The upper frame of a delivery robot has a cross beam in front and one behind. This beam joins them on each side and holds the top of a tray with electronics.

- The cross beams are 30 mm slotted profile with 8 mm slots, and their facing sides are 520 mm apart.
- Each joint is a standard fastener plate behind the cross beam's slot: an M8 screw that reaches 16 mm into this beam's end, and two 8 mm tabs that enter slots on opposite sides.
- A rubber isolator hangs under the beam, 28 mm from its front end, on an M5 x 35 screw from above.
- The tray weighs about 4 kg on four isolators, with shocks of 3 g.
- The same piece should serve left and right.
- 100 a year, in a dry bay.

The fastener fixes the section: its tabs need 8 mm slots, so I use the same 30 x 30 mm profile in 6063 as the cross beams. Strength isn't in question, as each isolator brings about 30 N in a shock.

The beam is sawn square to 520 mm. The length and the squareness of the cuts set the frame, since the cross beams pull up flat against the ends. The core bore is tapped M8 for 22 mm at both ends, which leaves room beyond the screw's 16.

The isolator's screw passes through a 5.5 mm cross hole 28 mm from the end. I drill the same hole at the other end as well. One piece then serves left and right with either end forward; only the holes have to stand upright.

The part in CadQuery (millimetres):

```python
"""Long beam, drawn on end: z runs back from its front end, and y points down in the robot."""

import math
import cadquery as cq

MID = -15
PROFILE = 30
SLOT_LIP = 2.2
POST_Y = (-290, 260)
ISOLATOR_Y = -247


def sin(angle):
    return math.sin(math.radians(angle))


def cos(angle):
    return math.cos(math.radians(angle))


def slot_profile():
    """30 x 30 with four 8 mm slots."""
    h = PROFILE / 2
    quarter = [(h, 1 - h), (h, -4.1), (h - SLOT_LIP, -4.1), (h - SLOT_LIP, -8.2), (10, -8.2), (6, -4.2), (6, 4.2), (10, 8.2), (h - SLOT_LIP, 8.2), (h - SLOT_LIP, 4.1), (h, 4.1), (h, h - 1)]
    return [(round(x * cos(a) - y * sin(a), 2), round(x * sin(a) + y * cos(a), 2)) for a in (0, 90, 180, 270) for x, y in quarter]


LONG_BEAM_L = POST_Y[1] - POST_Y[0] - PROFILE
END_TAP = 22
LONG_BEAM_HOLES = [(0, LONG_BEAM_L / 2 + way * (MID - ISOLATOR_Y)) for way in (-1, 1)]

cross_holes = (
    cq.Workplane("XZ")
    .pushPoints(LONG_BEAM_HOLES)
    .circle(5.5 / 2)
    .extrude(PROFILE / 2, both=True)
)

result = (
    cq.Workplane("XY")
    .polyline(slot_profile())
    .close()
    .extrude(LONG_BEAM_L)
    .faces(">Z")
    .workplane(origin=(0, 0, LONG_BEAM_L))
    .cboreHole(6.8, 8, END_TAP)
    .faces("<Z")
    .workplane(origin=(0, 0, 0))
    .hole(8, END_TAP)
    .cut(cross_holes)
)
```
